- Covers the electronics box of a survey boat and keeps bilge water and spray out.
- Box: 160 × 300 mm outside, corners of radius 9 mm. All switches and sockets are in its walls; nothing is mounted on the cover.
- Six M4 threaded inserts: one 9 mm in from both sides at each corner, one halfway along each long side, 9 mm in.
- Round each insert a stop, 8 mm across, stands 1.3 mm above the rim. A soft foam gasket 2 mm thick lies on the rim.
- M4 × 8 screws; the inserts are 6 mm deep.
- It is taken off for fuses and repairs, in the boat, from above.
- 60 a year.

The gasket works only if the cover stays flat between screws that are up to 142 mm apart. Rolled sheet is flat as bought, so I laser-cut the lid from 5052-H32 and anodise it. No bend or machining is needed.

- **Thickness:** 2 mm. The foam is soft and pushes up very little, so the sheet doesn't bow between screws. It also leaves 6 mm of the M4 × 8 screw, the full depth of the insert.
- **Outline:** 160 × 300 with 9 mm corners, flush with the box, so the whole rim is covered and no edge catches a lead.
- **Holes:** six of 4.5. The metal round each one lands on its stop, so the gasket is always squeezed from 2 to 1.3, or 35 %, however hard the screws are driven.

There is no other opening, so nothing else needs a seal and the lid lifts away free.

The model, in build123d:

```python
"""Box lid."""

from build123d import *

SIDES = (-1, 1)  # both ways from the lid's middle, along x and along y
M4_CLEAR = 4.5
BOX = (160, 300, 100)
BOX_CORNER = 9
LID_THICK = 2
BOX_POSTS = [(a * (BOX[0] / 2 - BOX_CORNER), b * (BOX[1] / 2 - BOX_CORNER)) for a in SIDES for b in SIDES]
LID_POSTS = BOX_POSTS + [(a * (BOX[0] / 2 - BOX_CORNER), 0) for a in SIDES]

with BuildPart() as lid:
    with BuildSketch():
        RectangleRounded(*BOX[:2], BOX_CORNER)
        with Locations(LID_POSTS):
            Circle(M4_CLEAR / 2, mode=Mode.SUBTRACT)
    extrude(amount=LID_THICK)

result = lid.part
```
